Inside a dry underwater housing, a sheet-metal tray carries two circuit boards. The front cap holds its front end, and this part must hold up the aft end.

The housing is an aluminium tube with a 107 mm bore. The tray is slid in from the front, so your part goes first, through a 108 mm sealing bore that must not be scratched.

From the tube's axis, y sideways and z up: the tray's end flange has M4 screws at y ±33, z −31. A small leak probe is held by an M3 screw at y 0, z −44, near the bottom where water would gather.

Tray and boards weigh about 0.3 kg, half of it on this part, and a swell can double that. It stays dry. Five a year.

Scratching is the real risk, since the part passes the sealing bore every time the electronics come out. Acetal is much softer than the tube's surface and slides well, so I use that.

The shape is a flat ring, laser-cut from 8 mm sheet. Its outside is 106 mm, which leaves 0.5 mm all round in the tube: loose enough to slide, close enough to keep the boards centred.

The bore is 74 mm, so the ring is 16 mm wide. The M4 screws lie 45 mm from the axis, in the middle of that width, and the leak probe's M3 at 44 mm almost so.

All three holes are tapped right through. The load is only 0.15 × 2 × 9.81 = 3 N, so threads cut in the plastic hold it and no inserts are needed.

The part in FreeCAD (millimetres):

```python
"""Tray ring, drawn lying flat: x is the brief's y (sideways), y is its z (up), and z runs along the tube's axis from the face on the tray's flange."""

import FreeCAD as App
import Part
from FreeCAD import Vector

SIDES = (-1, 1)
TRAY_SCREWS = [(s * 33, -31) for s in SIDES]
RING_D, RING_BORE, RING_T, LEAK_Z = 106, 74, 8, -44

RING_TAPS = [*((Vector(y, z, 0), 4) for y, z in TRAY_SCREWS), (Vector(0, LEAK_Z, 0), 3)]

ring = Part.makeCylinder(RING_D / 2, RING_T)
ring = ring.cut(Part.makeCylinder(RING_BORE / 2, RING_T))
for at, d in RING_TAPS:
    ring = ring.cut(Part.makeCylinder(d / 2, RING_T, at))

result = ring
Part.show(result)
```
